- Pin through which a steel link pulls the lifting arm of a garage jack. There is one on each side, 16,000 a year in all.
- Positions are outward from the jack's centre plane.
- The arm holds the pin in two plates with 30 mm reamed holes: an inner one from 45 to 49 mm and an outer one from 58 to 65 mm.
- The link runs between them, from 49.5 to 57.5 mm, with a 30.2 mm eye.
- Inside, an oil tank of 42 mm radius lies level with the pin when the arm is down. Outside, the frame begins at 88 mm.
- The link pulls with 60 kN while the arm turns about 74°. The joint is greased at assembly only.
- The pin goes in after the arm is welded and painted, and must not turn in it.

Shear is mild: 60 kN over two sections of 707 mm² gives 42 MPa. The rubbing surface decides the material. In the 8 mm link the pressure is 60 kN / (30 × 8) = 250 MPa, with little grease, so the pin is 16MnCr5, turned, case hardened and ground.

It is ground to 30.03 mm. That is a light press in both reamed plates, which stops it turning and needs no heat near the paint. The 0.6 mm chamfer leads it in from the inside.

The head is 34 mm across but only 1.5 mm thick. It ends 43.5 mm from the centre plane, 1.5 mm clear of the oil tank. A 3 mm head would touch.

Outside, a standard 30 mm circlip keeps the pin from working back. Its groove starts 0.2 mm beyond the outer plate, and the shank ends at 68.5 mm, well inside the frame.

The model, in CadQuery:

```python
"""Crank pin. Hardened; pressed in from inside once the arm is coated and the link's eye greased. z runs outward from the inner plate's inner face, 45 mm from the jack's centre plane."""

import cadquery as cq

CLIPS = {10: (9.6, 1, 3.3, 1.8), 12: (11.5, 1, 3.3, 2.1), 16: (15.2, 1, 3.7, 2.2), 18: (17, 1.2, 3.9, 2.4),  # DIN 471: groove, thickness, lug, width
         22: (21, 1.2, 4.2, 2.8), 25: (23.9, 1.2, 4.4, 3), 30: (28.6, 1.5, 5, 3.5), 35: (33, 1.5, 5.6, 3.9)}
CHEEK_T = 7
CHEEK_Y = 58
CRANK_PIN_D = 30
PULL_T = 8
PULL_Y = CHEEK_Y - 0.5 - PULL_T
FORK_Y = PULL_Y - 0.5
FORK_T = 4
CRANK_CLIP = CHEEK_Y + CHEEK_T + 0.2


def ring(outer, inner, length, z=0):
    body = cq.Workplane("XY", origin=(0, 0, z)).circle(outer / 2)
    if inner:
        body = body.circle(inner / 2)
    return body.extrude(length)


CRANK_GROOVE = CRANK_CLIP - FORK_Y + FORK_T
CRANK_PIN_L, CRANK_HEAD, CRANK_TIGHT = CRANK_GROOVE + 3.3, (34, 1.5), 0.03
stock = 0

groove, t = CLIPS[CRANK_PIN_D][:2]
pin = (
    cq.Workplane("XY")
    .circle((CRANK_PIN_D + CRANK_TIGHT) / 2 + stock)
    .extrude(CRANK_PIN_L)
    .faces(">Z").edges().chamfer(0.6 + stock)
    .union(ring(CRANK_HEAD[0], None, CRANK_HEAD[1], -CRANK_HEAD[1]))
    .cut(ring(CRANK_HEAD[0], groove, t + 0.1, CRANK_GROOVE))
)

result = pin
```
